Six thousand of these are needed a year for a small greased gearbox, where the gear runs loose round the output shaft at about 800 rpm while the shaft itself turns at 200. Along the shaft from the housing's seam, the acetal shaft is 5.5 mm thick at 5.65 mm, where its own gear begins, and narrows at 0.6° a side toward the seam and beyond. On a parallel axis 11.25 mm away, a nylon pinion with 9 teeth of module 0.5 and a profile shift of +0.4 modules lies between -1.8 and 1.8 mm, and a nylon gear with 27 teeth between 3.55 and 5.1 mm. Reductions of 4 and 1.5 are wanted, a jam gives 26 mN m, the room is 19.8 mm wide, and a housing sleeve of 7.3 mm, ending 0.6 mm below the seam, must centre the gear before the shaft is put in.

The axis distance and the ratios settle the teeth: 36 against 9 and 18 against 27 both give 11.25 mm at module 0.5. The large wheel's shift of -0.4 modules answers its pinion's +0.4, so that distance holds. The large wheel is 18.9 mm across its tips and clears the 19.8 mm room.

Both partners are nylon, so this gear is moulded in acetal. The shaft is acetal too, and that bearing depends on its grease. The bore follows the shaft's taper with 0.2 mm of play, so the clearance is even along its length.

The wheel lies between -1.3 and 1.3 mm, inside the width of its pinion. The 18-tooth part goes on to 5.5 mm, 0.15 mm short of the shaft's gear, with 1 mm of wall between bore and tooth roots. In a jam its teeth carry 26 / 4.5 = 5.8 N over 1.55 mm, or about 25 MPa against acetal's 65.

A recess of 7.8 mm, 0.8 mm deep, drops over the housing's sleeve and keeps the gear in place until the shaft goes in.

The part in FreeCAD (millimetres):

```python
"""Idler gear. It runs loose on the output shaft, and its bore has that shaft's draft."""

import math
import FreeCAD as App
import Part
from FreeCAD import Vector

FIT_DRAFT = 0.6  # shafts and bores
PLAY = 0.2  # running fits between moulded pieces, on the diameter
SLEEVE_D = 7.6
SLEEVE_PILOT = 0.8  # its end stands in the idler, and centres it until the shaft is in
MODULE, PRESSURE_ANGLE, BACKLASH = 0.5, 20, 0.1
ROOT_R = 0.12
# Gears: teeth, shift, addendum, dedendum, in modules; long spur teeth stay in mesh when the bores' play is taken up
IDLER = (36, -0.4, 1.3, 1.1)
IDLER_PINION = (18, 0, 1.1, 1.3)
GEAR_GAP = 0.15  # end play between gears
IDLER_Z = (-1.3, 1.3, 5.5)  # underside, top of the wheel, top of its pinion
OUTPUT_Z = IDLER_Z[2] + GEAR_GAP
SHAFT_D = 5.5  # TT output shaft, at the root of its draft
LEAD_IN = 0.3


def polar(radius, angle):
    return Vector(radius * math.cos(math.radians(angle)), radius * math.sin(math.radians(angle)), 0)


def taper(height, angle):
    """What a drafted wall loses over that height."""
    return height * math.tan(math.radians(angle))


def mouth(part, *centre):
    """The edge of the bore that opens at that point."""
    circles = [edge for edge in part.Edges if isinstance(edge.Curve, Part.Circle)]
    return min((edge for edge in circles if (edge.Curve.Center - Vector(*centre)).Length < 0.01), key=lambda edge: edge.Curve.Radius)


def half_tooth(gear, radius):
    """Half the angle that an involute tooth covers at that radius, in degrees."""
    teeth, shift = gear[:2]
    alpha = math.radians(PRESSURE_ANGLE)
    thickness = MODULE * (math.pi / 2 + 2 * shift * math.tan(alpha)) - BACKLASH / 2
    beta = math.acos(min(MODULE * teeth / 2 * math.cos(alpha) / radius, 1))
    return math.degrees(thickness / (MODULE * teeth) + math.tan(alpha) - alpha - math.tan(beta) + beta)


def gear_outline(gear):
    """A spur gear with one tooth on +x."""
    teeth, shift, addendum, dedendum = gear
    pitch = MODULE * teeth / 2
    root, tip = pitch - MODULE * (dedendum - shift), pitch + MODULE * (addendum + shift)
    start = max(pitch * math.cos(math.radians(PRESSURE_ANGLE)), root)
    radii = (tip, (2 * start + tip) / 3, start)

    # The root fillet touches the radial foot of the tooth and the root circle
    foot = half_tooth(gear, start)
    swing = math.degrees(math.asin(ROOT_R / (root + ROOT_R)))
    fillet_centre = polar(root + ROOT_R, foot + swing)

    # One side of the tooth from tip to root, and its mirror image from root to tip
    down = [polar(r, half_tooth(gear, r)) for r in radii]
    down += [
        polar((root + ROOT_R) * math.cos(math.radians(swing)), foot),
        fillet_centre + polar(ROOT_R, foot + swing / 2 - 135),
        polar(root, foot + swing),
    ]
    up = [Vector(p.x, -p.y, 0) for p in reversed(down)]
    tooth = [
        Part.Arc(*up[:3]).toShape(),
        Part.LineSegment(up[2], up[3]).toShape(),
        Part.Arc(*up[3:]).toShape(),
        Part.LineSegment(up[5], down[0]).toShape(),
        Part.Arc(*down[:3]).toShape(),
        Part.LineSegment(down[2], down[3]).toShape(),
        Part.Arc(*down[3:]).toShape(),
        Part.Arc(down[5], polar(root, 180 / teeth), polar(root, 360 / teeth - foot - swing)).toShape(),
    ]
    edges = [edge.rotated(Vector(0, 0, 0), Vector(0, 0, 1), 360 * i / teeth) for i in range(teeth) for edge in tooth]
    return Part.Face(Part.Wire(edges))


def toothed(gear, z0, z1):
    outline = gear_outline(gear)
    outline.translate(Vector(0, 0, z0))
    return outline.extrude(Vector(0, 0, z1 - z0))


gear = toothed(IDLER, *IDLER_Z[:2]).fuse(toothed(IDLER_PINION, *IDLER_Z[1:])).removeSplitter()

bore_r, bore_l = (SHAFT_D + PLAY) / 2, OUTPUT_Z - IDLER_Z[0]
gear = gear.cut(Part.makeCone(bore_r - taper(bore_l, FIT_DRAFT), bore_r, bore_l, Vector(0, 0, IDLER_Z[0])))
gear = gear.cut(Part.makeCylinder((SLEEVE_D + PLAY) / 2, SLEEVE_PILOT, Vector(0, 0, IDLER_Z[0])))
gear = gear.makeChamfer(LEAD_IN, [mouth(gear, 0, 0, z) for z in (IDLER_Z[0], IDLER_Z[2])])

result = gear
Part.show(result)
```
